We need 120 a year of the motor-side half of an oil-filled gear housing that hangs on a rail cart's axle. From the output axis in the joint plane, X toward the motor and Y up, shafts lie at X = 0, 106, 178 and 241, with bearings of 130 × 18, 52 × 15, 47 × 14 and 40 × 12 starting 58 mm from the joint, seals of 120 × 12 and 30 × 7 on the first and last, and gears reaching 54 mm deep; the cover's half shares the outline and holds a gear of 174 mm diameter on the first axis. A motor bracket mates 92 mm from the joint round the last axis, with a 66 mm pilot and four M8 screws on a 42 mm radius, and a 40 × 40 rubber bush at X 130, Y 135, starting at the joint, takes 5.1 kN either way.

Grey iron suits a stiff, oil-tight box with many bosses, and a sand mould suits 120 a year. Everything draws from the joint with at least 1.5° of draft.

The outline is two arcs, 100 and 66 mm in radius, joined by tangents. With an 8 mm wall this leaves 92 mm inside at the joint for the 87 mm radius of the largest gear. The floor lies at 58, so the deepest gear clears it by 4 mm. A rib on the outside gives depth to the blind bearing seats.

The bush's arm flares onto a saddle as deep as the case, so the 5.1 kN enters the whole side wall, and two screws at its root tie it to the cover. Nine more screws and two 8 mm dowels hold the halves in line. The bearing seats, dowel holes and bush bore are open to the joint side, and only the seal bores, the two outer bosses and the bracket's pilot and threads are cut from outside.

The model, in build123d:

```python
"""Gear case, with the brief's X and Y. It is built upward from the joint at Z = 0 and mirrored at the end, so it lies at negative Z, and the motor bracket mates at Z = -92."""

from collections import namedtuple
from math import acos, asin, cos, degrees, radians, sin, tan
from build123d import *

Bearing = namedtuple("Bearing", "d outer w")
DRAFT = 1.5
Stage = namedtuple("Stage", "module pinion gear centres mid width hand")  # hand of the pinion: 1 right, -1 left
FIRST, SECOND, THIRD = Stage(1.25, 17, 82, 63, -42, 20, 1), Stage(2, 17, 53, 72, -11, 30, -1), Stage(2.5, 17, 66, 106, 31, 42, 1)
THIRD_X = THIRD.centres
SECOND_X = THIRD_X + SECOND.centres
INPUT_X = SECOND_X + FIRST.centres
OUTPUT_BEARING, THIRD_BEARING = Bearing(95, 130, 18), Bearing(25, 52, 15)  # 61919, NJ205
SECOND_BEARING, INPUT_BEARING = Bearing(20, 47, 14), Bearing(17, 40, 12)  # 6204, 6203
OUTPUT_SEAL, INPUT_SEAL = Bearing(95, 120, 12), Bearing(17, 30, 7)  # DIN 3760
SEAL_LEDGE = 2
SEAL_EDGE = 1
CASE_R, NOSE_R, CASE_WALL, CASE_IN, CASE_RIB, CASE_PAD, CASE_FILLET = 100, 66, 8, 58, 82, 92, 4
CASE_OUT = CASE_IN + CASE_WALL
OUTPUT_BOSS_R, RIB_R, BELL_PAD_R, BOSS_FILLET, SEAT_LEDGE, SEAT_RELIEF = 74, 36, 54, 2.5, 4, 2
END_PLAY = 0.3  # of each shaft, in the cover's seats
LUG_R, LUG_H, LUG_OUT, DOWEL_D, DOWEL_L = 11, 25, 8, 8, 24
TORQUE_EYE = (130, 135)
TORQUE_R = 32
BUSH_D = 40
BUSH_W = 40
BUSH_LEDGE = 3
TORQUE_ROOT_R, TORQUE_ROOT_DROP, SADDLE_T, SADDLE_TOP, SADDLE_FOOT = 52, 60, 14, 110, 160  # the eye's arm flares onto a saddle as deep as the case
PLUG_BOSS_R = 14
PLUG_Z = 73
PLUG_SPOT = 2
DRAIN = (78, -65, PLUG_Z)
BREATHER = (78, 65, PLUG_Z)
BELL_BOLT_R = 42
PILOT_D = 66
PILOT_H = 5
PITCH = {3: 0.5, 4: 0.7, 5: 0.8, 6: 1, 8: 1.25, 10: 1.5, 12: 1.75, 16: 2}
DRILL_POINT = 140
BASE = (Align.CENTER, Align.CENTER, Align.MIN)
SIDES = (-1, 1)


def outline(points, plane=Plane.XY):
    """A polygon; a third number on a corner rounds it."""
    with BuildSketch(plane) as sketch:
        Polygon(*[p[:2] for p in points], align=None)
        for p in points:
            if len(p) > 2:
                fillet(sketch.vertices().sort_by_distance((*p[:2], 0))[0], p[2])
    return sketch.sketch


def section(points):
    """Half the section of a round piece, as (radius, z)."""
    return outline(points, Plane.XZ)


def polar(radius, angle, at=(0, 0)):
    return at[0] + radius * cos(radians(angle)), at[1] + radius * sin(radians(angle))


def bolt_circle(radius, at=(0, 0)):
    return [polar(radius, 45 + 90 * k, at) for k in range(4)]


def tap_drill(d, pitch=None):
    return round(d - (pitch or PITCH[d]) + 0.001, 1)


def tapped_hole(d, depth):
    """A blind thread down from z = 0, drilled two pitches deeper."""
    core, floor = tap_drill(d) / 2, depth + 2 * PITCH[d]
    with BuildPart() as hole:
        point = core / tan(radians(DRILL_POINT / 2))
        revolve(section([(0, 0), (d / 2, 0), (d / 2, -depth), (core, -depth), (core, -floor), (0, -floor - point)]), Axis.Z)
    return hole.part


def turned(points):
    with BuildPart() as part:
        revolve(section(points), Axis.Z)
    return part.part


SHAFT_EDGE = 0.5


def belt_shape(r0, r1, x0, x1, z=0):
    """Two circles on X and their tangents."""
    touch = degrees(acos((r0 - r1) / (x1 - x0)))
    a, b = [[polar(r, side * touch, (x, 0)) for side in SIDES] for r, x in ((r0, x0), (r1, x1))]
    with BuildSketch(Plane.XY.offset(z)) as sketch:
        with BuildLine():
            ThreePointArc(a[1], (x0 - r0, 0), a[0])
            Line(a[0], b[0])
            ThreePointArc(b[0], (x1 + r1, 0), b[1])
            Line(b[1], a[1])
        make_face()
    return sketch.sketch


def on_flank(x, side, out=LUG_OUT):
    slope = asin((CASE_R - NOSE_R) / INPUT_X)
    return x, side * (CASE_R + out - x * sin(slope)) / cos(slope)


ARM_SCREWS = [on_flank(TORQUE_EYE[0] + side * 30, 1) for side in SIDES]  # they tie the root of the torque arm to the cover
LUG_SCREWS = [*[polar(CASE_R + LUG_OUT, a) for a in (122, 180, 232)], on_flank(25, 1), on_flank(235, 1), on_flank(45, -1), on_flank(150, -1),
              *[polar(NOSE_R + LUG_OUT, a, (INPUT_X, 0)) for a in (-55, 40)]]
CASE_SCREWS = LUG_SCREWS + ARM_SCREWS
CASE_DOWELS = [polar(CASE_R + LUG_OUT, 151), polar(NOSE_R + LUG_OUT, -5, (INPUT_X, 0))]
CASE_SEATS = [(0, OUTPUT_BEARING), (THIRD_X, THIRD_BEARING), (SECOND_X, SECOND_BEARING), (INPUT_X, INPUT_BEARING)]
BELL_SCREWS = bolt_circle(BELL_BOLT_R, (INPUT_X, 0))
BELL_THREAD = 16


def case_room():
    with BuildPart() as room:
        extrude(belt_shape(CASE_R - CASE_WALL, NOSE_R - CASE_WALL, 0, INPUT_X), CASE_IN, taper=DRAFT)
        fillet(room.edges().group_by(Axis.Z)[-1], CASE_FILLET)
    return room.part


def case_blank(motor_side, stock=0):
    """The outside of one half of the gear case, rising along Z from the joint; stock is added to the bosses that end at CASE_PAD, and not to the joint."""
    lean = tan(radians(DRAFT))
    with BuildPart() as part:
        with BuildSketch() as wall:
            add(belt_shape(CASE_R, NOSE_R, 0, INPUT_X))
            if motor_side:
                x = TORQUE_EYE[0]
                saddle = [on_flank(x + reach / 2, 1, out) for reach, out in ((SADDLE_FOOT, 0), (SADDLE_TOP, SADDLE_T), (-SADDLE_TOP, SADDLE_T), (-SADDLE_FOOT, 0))]
                Polygon((x, 0), *saddle, align=None)
                fillet([wall.vertices().sort_by_distance((*at, 0))[0] for at in saddle], 20)
        extrude(amount=CASE_OUT, taper=DRAFT)
        fillet(part.edges().group_by(Axis.Z)[-1], CASE_FILLET)
        extrude(belt_shape(RIB_R + 2, RIB_R - 4, OUTPUT_BOSS_R - 15, INPUT_X, CASE_OUT), CASE_RIB - CASE_OUT, taper=2 * DRAFT)
        pads = [((0, 0), OUTPUT_BOSS_R, CASE_PAD + stock)]
        pads += [((INPUT_X, 0), BELL_PAD_R, CASE_PAD + stock)] if motor_side else [(at[:2], PLUG_BOSS_R, PLUG_Z + PLUG_SPOT) for at in (DRAIN, BREATHER)]
        for at, r, top in pads:
            with Locations((*at, CASE_OUT)):
                Cone(r, r - (top - CASE_OUT) * lean, top - CASE_OUT, align=BASE)
        floor = part.faces().filter_by(Plane.XY).filter_by_position(Axis.Z, CASE_OUT - 1, CASE_OUT + 1)[0]
        fillet([edge for wire in floor.inner_wires() for edge in wire.edges()], BOSS_FILLET)
        for x, y in (LUG_SCREWS if motor_side else CASE_SCREWS) + CASE_DOWELS:
            inward = Vector(min(max(x, 0), INPUT_X) - x, -y).normalized()
            with BuildSketch():
                SlotCenterPoint(Vector(x, y) + inward * LUG_OUT, (x, y), 2 * LUG_R)
            extrude(amount=LUG_H, taper=DRAFT)
        if motor_side:
            with BuildSketch():
                with Locations(TORQUE_EYE):
                    add(belt_shape(TORQUE_ROOT_R, TORQUE_R, -TORQUE_ROOT_DROP, 0), rotation=90)
            extrude(amount=BUSH_W + BUSH_LEDGE, taper=DRAFT)
    return part.part


def seat_floor(bearing, motor_side):
    return CASE_IN + bearing.w + (0 if motor_side else END_PLAY)


def seat_points(bearing, floor, bore, end):
    """A bearing's seat from inside the case, with a lead-in, and the smaller bore behind it."""
    r = bearing.outer / 2
    return [(0, CASE_IN), (r + 1, CASE_IN), (r, CASE_IN + 1), (r, floor), (bore / 2, floor), (bore / 2, end), (0, end)]


def seal_seats(motor_side):
    """Each seal: its place, its size, and the mouth and shoulder of its bore."""
    mouths = [(0, OUTPUT_SEAL, CASE_PAD), *[(INPUT_X, INPUT_SEAL, CASE_PAD - PILOT_H)] * motor_side]
    return [(x, seal, mouth, mouth - SEAL_EDGE - seal.w) for x, seal, mouth in mouths]


def seat_bores(motor_side):
    """Each seat: its place, its bearing, and the diameter and end of what lies behind the bearing."""
    through = {x: seal.outer - 2 * SEAL_LEDGE for x, seal, *_ in seal_seats(motor_side)}
    return [(x, b, through[x], CASE_PAD) if x in through else (x, b, b.outer - 2 * SEAT_LEDGE, CASE_IN + b.w + SEAT_RELIEF) for x, b in CASE_SEATS]


def led_hole(d, mouth, floor, edge, *below):
    """A bore along Z with a lead-in at its mouth; below continues its section from the floor."""
    return turned([(0, mouth), (d / 2 + edge, mouth), (d / 2, mouth + (edge if floor > mouth else -edge)), (d / 2, floor), *(below or [(0, floor)])])


DOWEL_EDGE, DOWEL_DRILL, DOWEL_FLOOR = 0.5, DOWEL_D - 0.2, DOWEL_L / 2 + 1


def case_half(motor_side):
    with BuildPart() as part:
        add(case_blank(motor_side))
        add(case_room(), mode=Mode.SUBTRACT)
        for x, bearing, bore, end in seat_bores(motor_side):
            with Locations((x, 0)):
                add(turned(seat_points(bearing, seat_floor(bearing, motor_side), bore, end)), mode=Mode.SUBTRACT)
        for x, seal, mouth, shoulder in seal_seats(motor_side):
            with Locations((x, 0)):
                add(led_hole(seal.outer, mouth, shoulder, SEAL_EDGE), mode=Mode.SUBTRACT)
    return part.part


r, ledge = DOWEL_DRILL / 2, BUSH_D / 2 - BUSH_LEDGE
with BuildPart() as part:
    add(case_half(True))
    with Locations(*CASE_DOWELS):
        add(led_hole(DOWEL_D, 0, DOWEL_L / 2, DOWEL_EDGE, (r, DOWEL_L / 2), (r, DOWEL_FLOOR), (0, DOWEL_FLOOR + r / tan(radians(DRILL_POINT / 2)))), mode=Mode.SUBTRACT)
    with Locations(*LUG_SCREWS):
        Hole(8 / 2, LUG_H)
    with Locations(*[Plane((x, y, 0), z_dir=(0, 0, -1)) for x, y in ARM_SCREWS]):
        add(tapped_hole(8, LUG_H), mode=Mode.SUBTRACT)
    with Locations((INPUT_X, 0)):
        add(led_hole(PILOT_D, CASE_PAD, CASE_PAD - PILOT_H, SHAFT_EDGE), mode=Mode.SUBTRACT)
    with Locations(*[(x, y, CASE_PAD) for x, y in BELL_SCREWS]):
        add(tapped_hole(8, BELL_THREAD), mode=Mode.SUBTRACT)
    with Locations(TORQUE_EYE):
        add(led_hole(BUSH_D, 0, BUSH_W, SEAL_EDGE, (ledge, BUSH_W), (ledge, BUSH_W + BUSH_LEDGE), (0, BUSH_W + BUSH_LEDGE)), mode=Mode.SUBTRACT)
    mirror(about=Plane.XY, mode=Mode.REPLACE)

result = part.part
```
